The flap of a small case's catch turns on this piece. Take the middle of the pivot as datum. Two curls of a steel plate, each 3 mm long, sit with their outer ends 6.6 mm either side. They are 3.06 mm across, touch the wood behind, and have a 1.54 mm bore that can spring open slightly. From 0.8 mm beyond each curl the plate goes on outwards, with its face 0.77 mm behind the pivot's axis. Between them lies the flap's curl, 7 mm long, with a springy 1.56 mm bore. The flap must turn stiffly and stay raised by friction, while the pivot stays still in the plate. Snapping the catch open puts about 7 N across it. It must not work its way out in a child's hands. Production is 100,000 a year.

Friction decides the diameter. At 1.6 mm, plain wire is 0.06 mm oversize for the plate's curls, so it stays still there, and 0.04 mm oversize for the flap's, which turns on it stiffly. That second figure is small, so the first parts must show whether the flap stays up.

I cut the pin from C10C wire, which is soft enough to rivet cold. Both ends are upset to heads 2.2 mm across and 0.4 mm high, 13.2 mm apart, directly against the plate's curls. They keep the pin captive even if the curls relax, and being smaller than the 3.06 mm curls they do not touch the wood. They clear the plate beyond them by 0.4 mm endways. Since neither a finished head nor a round punch can pass over that plate, both heads are formed in place, by punches with a flat 0.7 mm from their axis.

Strength is no concern: 7 N over two sections of 2.0 mm² gives under 2 MPa in shear. Bending counts for more: even with all 7 N at the middle, between curls whose middles are 10.2 mm apart, 17.9 N mm over 0.40 mm³ gives about 44 MPa. Such wire yields at some 200 MPa even when annealed.

The part in FreeCAD (millimetres):

```python
"""Hasp pin."""

import FreeCAD as App
import Part
from FreeCAD import Vector

BARREL_L = 13.2
HASP_PIN = (1.6, BARREL_L, 2.2, 0.4)  # diameter, grip, head diameter, head height


def pin(d, grip, head_d, head_h):
    """Along z, with a head at each end once it is riveted."""
    head = Part.makeCylinder(head_d / 2, head_h, Vector(0, 0, grip / 2))
    rim = [
        e
        for e in head.Edges
        if all(abs(v.Point.z - grip / 2 - head_h) < 1e-6 for v in e.Vertexes)
    ]
    head = head.makeFillet(head_h / 2, rim)
    shank = Part.makeCylinder(d / 2, grip, Vector(0, 0, -grip / 2))
    tail = head.mirror(Vector(0, 0, 0), Vector(0, 0, 1))
    return shank.multiFuse([head, tail]).removeSplitter()


result = pin(*HASP_PIN)
Part.show(result)
```
